Design the intermediate shaft of a two-stage spur gear that rolls a robot's forearm. Positions count from the shoulder of its first bearing.

- Bearings: two taper rollers, 20 × 47 × 15.25 mm, outside the shoulders at 0 and 93 mm.
- Driven wheel on it: 28 mm wide, from 1 to 29 mm, with a 35 mm bore and a keyway for a 10 × 8 × 22 key.
- Output gear: 103 teeth, module 3, 25°, profile shift −0.3, each tooth thinned by 0.08 mm. It lies between 31 and 91 mm, at 175.5 mm centre distance.
- Torque: 198 Nm rated and 494 Nm peak, reversing, at up to 240 rpm.
- The tooth flanks cannot be ground after hardening.
- It runs in oil; 1,500 a year.

The centre distance leaves a 14-tooth pinion, which is cut in one piece with the shaft. At peak its teeth carry 494/0.021 = 23.5 kN. Over 60 mm of contact that is roughly 370 MPa at the roots, so the steel is 16MnCr5, case-hardened. A shift of +0.3 thickens the roots and matches the gear's −0.3. The teeth are 63 mm long and overlap the gear at both ends. At the full outside diameter of 49.8 mm their tips would be only 0.87 mm thick, so they would harden right through and could chip; case-hardened teeth need 0.4 of the module, 1.2 mm. The outside diameter is therefore 49.4 mm, which gives that thickness and keeps a contact ratio of 1.37. The roots stay at their full depth.

The wheel's seat is ground to 35.06 mm, 0.06 mm tight. That grip alone carries about 1,000 Nm, twice the peak, and the key is a safeguard. The seat lies just below the tooth roots, at 36.3 mm, so the hob runs out over it and the wheel stops against the teeth.

Both journals are ground to k6, 20.002 to 20.015 mm, the usual fit for taper rollers on a 20 mm shaft, with 28 mm shoulders that touch only the inner rings. An inner ring warmed from 20 to 110 °C grows only 0.02 mm, so it would not slide onto a journal of 20.03 mm. Bearing bores run up to 0.012 mm under size, so k6 grips by 0.027 mm at most: most warmed rings slide on, and the tightest are pushed home with a sleeve on the inner ring. Each tooth is cut 0.08 mm thin, because the flanks stay as hardening leaves them.

The part in CadQuery (millimetres):

```python
"""Pinion shaft 4."""

import math
import cadquery as cq

LEAD = 0.8  # lead-in chamfer of seats and spigots
SHRUNK = 0.06  # interference where the grip alone holds

# The pinion
MODULE, TEETH, SHIFT = 3, 14, 0.3
START, END = 29, 92
BACKLASH = 0.08  # taken off each tooth, as it comes from the quench
ANGLE = 25
TOPPED = 0.2  # taken off the tips, where they would be too thin to harden
R = MODULE * TEETH / 2
TIP = R + MODULE * (1 + SHIFT) - TOPPED
ROOT = R + MODULE * (SHIFT - 1.25)
RIM = round(ROOT - 0.2, 3)  # just under the roots of the teeth

JOURNAL = (20 + 0.008) / 2  # the middle of k6, which is 0.002 to 0.015 over
SHAFT_4_SPAN = END + 1
WHEEL_4_BORE, WHEEL_4_WIDTH = 35, 28
SEAT = (WHEEL_4_BORE + SHRUNK) / 2
WHEEL_4_AT, KEY_4_AT = START - WHEEL_4_WIDTH, START - WHEEL_4_WIDTH / 2
KEY_WIDTH, KEY_LENGTH, KEY_DEPTH = 10, 22, 5  # DIN 6885: width, length, depth in the shaft


def polar(r, angle):
    return (r * math.cos(math.radians(angle)), r * math.sin(math.radians(angle)))


def teeth():
    """The involute teeth, the first on +x."""
    angle = math.radians(ANGLE)
    base = R * math.cos(angle)
    thick = MODULE * (math.pi / 2 + 2 * SHIFT * math.tan(angle)) - BACKLASH

    def half(r):
        roll = math.acos(min(base / r, 1))
        return math.degrees(thick / (2 * R) + math.tan(angle) - angle - math.tan(roll) + roll)

    # the arcs of a flank, as shares of its height
    heights = [base + f * (TIP - base) for f in (0, 0.12, 0.3, 0.65, 1)]
    outline = cq.Workplane("XY", origin=(0, 0, START))
    for k in range(TEETH):
        at = 360 * k / TEETH
        up = [polar(r, at - half(r)) for r in heights]
        down = [polar(r, at + half(r)) for r in reversed(heights)]
        foot = polar(ROOT, at - half(base))
        outline = outline.lineTo(*foot) if k else outline.moveTo(*foot)
        outline = (
            outline.lineTo(*up[0])
            .threePointArc(up[1], up[2])
            .threePointArc(up[3], up[4])
            .lineTo(*down[0])
            .threePointArc(down[1], down[2])
            .threePointArc(down[3], down[4])
            .lineTo(*polar(ROOT, at + half(base)))
        )
    return outline.close().extrude(END - START)


profile = [
    (0, -13),
    (JOURNAL - LEAD, -13),
    (JOURNAL, -13 + LEAD),
    (JOURNAL, 0),
    (14, 0),
    (14, WHEEL_4_AT),
    (SEAT - LEAD, WHEEL_4_AT),
    (SEAT, WHEEL_4_AT + LEAD),
    (SEAT, START),
    (RIM, START),
    (RIM, END),
    (14, END),
    (14, SHAFT_4_SPAN),
    (JOURNAL, SHAFT_4_SPAN),
    (JOURNAL, SHAFT_4_SPAN + 13 - LEAD),
    (JOURNAL - LEAD, SHAFT_4_SPAN + 13),
    (0, SHAFT_4_SPAN + 13),
]
shaft = cq.Workplane("XZ").polyline(profile).close().revolve(360, (0, 0), (0, 1))

key_floor = WHEEL_4_BORE / 2 - KEY_DEPTH
key_seat = (
    cq.Workplane("YZ", origin=(key_floor, 0, KEY_4_AT))
    .slot2D(KEY_LENGTH, KEY_WIDTH, 90)
    .extrude(KEY_DEPTH + 1)
)

result = shaft.cut(key_seat).union(teeth())
```
